This is the housing for the first valve of a pocket cornet; we need 600 a year. Depths count from its top face.

- The piston, 16.97 mm across, fills depths 19.5 to 69 at rest and moves 16 mm down. Its narrower foot then reaches 95.
- A guide key on the player's side, 2.5 mm wide and 6 mm long, reaches 9 mm from the axis. It sits at depth 25.5 at rest.
- A 10 mm spring needs 13 mm between its seats when pressed. One seat is 2.5 mm up inside the piston's foot, the other 4.5 mm below the casing's end, in the bottom cap.
- Both caps have M20 x 0.5 female threads, 5 mm skirts.
- Air passes through 11 mm openings: front at 60.5, left at 50.5, right at 43.5 and 60.5. Tubes there are cut to a 20 mm cylinder and brazed.

A finger can twist the piston with 320 N·mm. Air is wet, at 0.1 bar.

The bore has to seal on an oil film, so it is honed to 17 mm, 0.03 mm over the piston. I turn the casing from C360 bar, 20 mm outside to suit the caps and the brazed tubes, which leaves a 1.5 mm wall.

Length follows from the spring: 95 - 2.5 + 13 - 4.5 = 101 mm at least, so it is 101.5 mm. The top 15 mm is eased to 18 mm, since the piston never rises that far and less bore needs honing.

The key runs in a 2.6 mm slot cut from end to end, so it can be cut straight through and the piston enters from the top. The slot reaches 9.15 mm from the axis, clears the key by 0.15 mm and leaves 0.85 mm of wall at its middle and 0.76 mm at its corners, less under the threads. The twist puts 320 / 8.75 = 37 N on about 3 mm² of slot side, or 12 MPa.

The four ports are 11 mm, matching the passages. The outside is nickel-plated after brazing.

The model, in OpenSCAD:

```openscad
// First casing.

$fn = 96;

CASING_D = 20;
CASING_L = 101.5;
CASING_BORE = 17;
ENTRY_D = 18;  // the bore is eased above the piston
ENTRY_L = 15;
PORT_D = 11;
PORT_STEP = 10;
LEGS = 17;
LOW_PORT = 70.5;
FRONT = 0;
LEFT = 90;
REAR = 180;
RIGHT = 270;
VALVES = [  // depth of the low port; sides of the low port, high port, loop and key
    [LOW_PORT - PORT_STEP, FRONT, LEFT, RIGHT, REAR],
    [LOW_PORT, FRONT, REAR, LEFT, RIGHT],
    [LOW_PORT, REAR, RIGHT, LEFT, FRONT],
];
SLOT_W = 2.6;
SLOT_TO = 9.15;
eps = 0.01;

n = 1;
valve = VALVES[n - 1];

// Side and depth of the low port, the high port and the loop's two ports.
function ports(v) = [
    [v[1], v[0]],
    [v[2], v[0] - PORT_STEP],
    [v[3], v[0]],
    [v[3], v[0] - LEGS],
];

module casing() {
    outside = [
        [CASING_D / 2 - 0.4, -CASING_L],
        [CASING_D / 2, 0.4 - CASING_L],
        [CASING_D / 2, -0.4],
        [CASING_D / 2 - 0.4, 0],
    ];
    inside = [
        [ENTRY_D / 2, 0],
        [ENTRY_D / 2, -ENTRY_L],
        [CASING_BORE / 2, -ENTRY_L - 1],
        [CASING_BORE / 2, -CASING_L],
    ];
    rotate_extrude()
        polygon(concat(outside, inside));
}

module port(side, depth) {
    rotate([0, 0, side])
        translate([0, 0, -depth])
            rotate([0, 90, 0])
                cylinder(d = PORT_D, h = CASING_D);
}

module slot(side) {
    rotate([0, 0, side])
        translate([0, -SLOT_W / 2, -CASING_L - eps])
            cube([SLOT_TO, SLOT_W, CASING_L + 2 * eps]);
}

difference() {
    casing();
    for (p = ports(valve))
        port(p[0], p[1]);
    slot(valve[4]);
}
```
